- Small hood on a servo motor's plastic rear cover; a 4 mm signal lead leaves the motor through it.
- Datum: the centre of an 8 mm wire hole in the cover's flat top; x forward, y to the side.
- Two pilot holes for 2.2 mm tapping screws, 6.4 mm deep, at (5.2, -7.2) and (-5.2, 7.2).
- Another outlet, 21 mm wide and with a lead of its own, begins 36.5 mm ahead on the same line. The signal lead has to pass beside it without a sharp bend.
- The cover ends 9 mm behind the datum.
- A rubber grommet, 3 mm long and 5.8 mm wide, seals the lead. A ring crimped on the jacket has a 5.2 mm flange.
- A rubber gasket, 1.6 mm thick when free, lies between hood and cover and passes inside the two screws.
- Height: 14 mm at most.
- Splashes and dust, about 90 °C, an occasional tug. Quantity: 50,000 a year.

Sent straight forward, the lead would have to bend aside within 28 mm to miss the other outlet. So one corner of the 16 x 20 mm hood is cut off at 45°, and the lead leaves through that face, forward and to the side. The screws lie at the two corners beside the cut, which keeps the lead's diagonal free.

PBT-GF30 V0 stands the heat and insulates. The arch for the grommet is open toward the rim, so even this slanted exit needs no slide in the mould.

The outer walls are 1.5 mm, the roof is 1.4 mm and the walls beside the screw heads are about 1 mm. The hood stands 9.8 mm above the cover. The screw seats are 6.1 mm above the rim: with feet of 1.2 mm, a 13 mm screw bites 5.7 mm into its 6.4 mm hole. The feet also limit how far the gasket is squeezed, which matters with threads in plastic.

Two ribs 3.4 mm apart grip the jacket behind the grommet, and the crimped ring bears on them when someone pulls.

The part in build123d (millimetres):

```python
"""Encoder outlet, the signal lead's hood. x and y are counted from the wire hole's centre; z = 0 is the hood's rim, 1.2 above the cover."""

from math import copysign, cos, radians, sin, tan
from build123d import *

CLEAR = {2: 2.4, 2.5: 2.9, 3: 3.4}
OUTLET_WALL, OUTLET_DRAFT, DOOR_DRAFT, GROMMET_L = 1.5, 3, 4, 3
FOOT_H = 1.2
FOOT_WALL = 0.85
GRIP_T, GRIP = 2, 0.84  # two ribs pinch the lead to this share of its width
POWER_SIZE = 21
SIGNAL_SIZE = (16, 20)
SIGNAL_CORNER = 7
SIGNAL_H = 8.6
SIGNAL_SEAT, SIGNAL_SCREW = 6.1, (5.2, -7.2)
SIGNAL_D, SIGNAL_AXIS, SIGNAL_DOOR_R, SIGNAL_BOSS_R = 4, 4, 2.9, 3.4
SIGNAL_SCREWS = [(side * SIGNAL_SCREW[0], side * SIGNAL_SCREW[1]) for side in (1, -1)]
SIGNAL_DOOR = Plane(((SIGNAL_SIZE[0] - SIGNAL_CORNER) / 2, (SIGNAL_SIZE[1] - SIGNAL_CORNER) / 2, 0), x_dir=(-1, 1, 0), z_dir=(1, 1, 0))


def polar(r, angle):
    return r * cos(radians(angle)), r * sin(radians(angle))


def signal_outline(plane=Plane.XY, inset=0):
    x, y = SIGNAL_SIZE[0] / 2 - inset, SIGNAL_SIZE[1] / 2 - inset
    corner = SIGNAL_CORNER - inset * (2 - 2 ** 0.5)
    with BuildSketch(plane) as outline:
        Polygon((-x, -y), (x, -y), (x, y - corner), (x - corner, y), (-x, y), align=None)
        fillet(outline.vertices(), 1.2)
    return outline.sketch


def door_outline(plane, axis, radius):
    """The arch in an outlet's wall that holds the grommet."""
    foot = radius + axis * tan(radians(DOOR_DRAFT))
    spring = Vector(polar(radius, DOOR_DRAFT)) + Vector(0, axis)
    with BuildSketch(plane) as outline:
        with BuildLine():
            Polyline((-spring.X, spring.Y), (-foot, 0), (foot, 0), spring)
            ThreePointArc(spring, (0, axis + radius), (-spring.X, spring.Y))
        make_face()
    return outline.sketch


def screw_bays(screws, radius, z):
    """A bay round each of an outlet's screws, open to the side or corner that the screw is near."""
    with BuildSketch(Plane.XY.offset(z)) as bays:
        for x, y in screws:
            reach_x, reach_y = copysign(3, x) * (abs(x) > radius), copysign(3, y)
            with Locations((x + reach_x, y + reach_y)):
                RectangleRounded(2 * (radius + abs(reach_x)), 2 * (radius + abs(reach_y)), radius - 0.1)
    return bays.sketch


def outlet_room(outline, height, seat, screws, boss_r, clear, door, axis, door_r, lead_d):
    """The room inside an outlet, its arch, two ribs that back the grommet and grip the lead, and its screw holes."""
    with BuildPart() as room:
        extrude(outline(inset=OUTLET_WALL), amount=height - OUTLET_WALL + 0.1, taper=OUTLET_DRAFT)
        extrude(screw_bays(screws, boss_r, height), amount=-height, taper=1.5, mode=Mode.SUBTRACT)
        fillet(room.edges().group_by(Axis.Z)[-1], 0.4)
        with BuildSketch(Plane(door.offset(-GROMMET_L - GRIP_T / 2).origin + (0, 0, height), x_dir=door.x_dir, z_dir=(0, 0, 1))):
            Rectangle(POWER_SIZE, GRIP_T)
        extrude(amount=-height, taper=0.6, mode=Mode.SUBTRACT)
        jaw, top = GRIP * lead_d / 2, axis + lead_d / 2 + 0.4
        with BuildSketch(door.offset(-GROMMET_L)):  # the gap between the ribs, with a lead-in
            Polygon((jaw + 1, 0), (jaw + 0.05, 2), (jaw - 0.05, top), (0.05 - jaw, top), (-jaw - 0.05, 2), (-jaw - 1, 0), align=None)
        extrude(amount=-GRIP_T - 0.1)
        extrude(door_outline(door.offset(1), axis, door_r), amount=-GROMMET_L - 1)
        with Locations((0, 0, -FOOT_H)), Locations(*screws):
            Cone(clear / 2 + 0.1, clear / 2 - 0.05, FOOT_H + seat, align=(Align.CENTER, Align.CENTER, Align.MIN))
    return room.part


def signal_room():
    return outlet_room(signal_outline, SIGNAL_H, SIGNAL_SEAT, SIGNAL_SCREWS, SIGNAL_BOSS_R, CLEAR[2], SIGNAL_DOOR, SIGNAL_AXIS, SIGNAL_DOOR_R, SIGNAL_D)


with BuildPart() as outlet:
    extrude(signal_outline(), amount=SIGNAL_H, taper=OUTLET_DRAFT)
    fillet(outlet.edges().group_by(Axis.Z)[-1], 0.5)
    extrude(screw_bays(SIGNAL_SCREWS, 2.5, SIGNAL_H), amount=SIGNAL_SEAT - SIGNAL_H, taper=5, mode=Mode.SUBTRACT)
    with Locations(*SIGNAL_SCREWS):
        Cylinder(CLEAR[2] / 2 + FOOT_WALL, FOOT_H, align=(Align.CENTER, Align.CENTER, Align.MAX))
    add(signal_room(), mode=Mode.SUBTRACT)

result = outlet.part
```
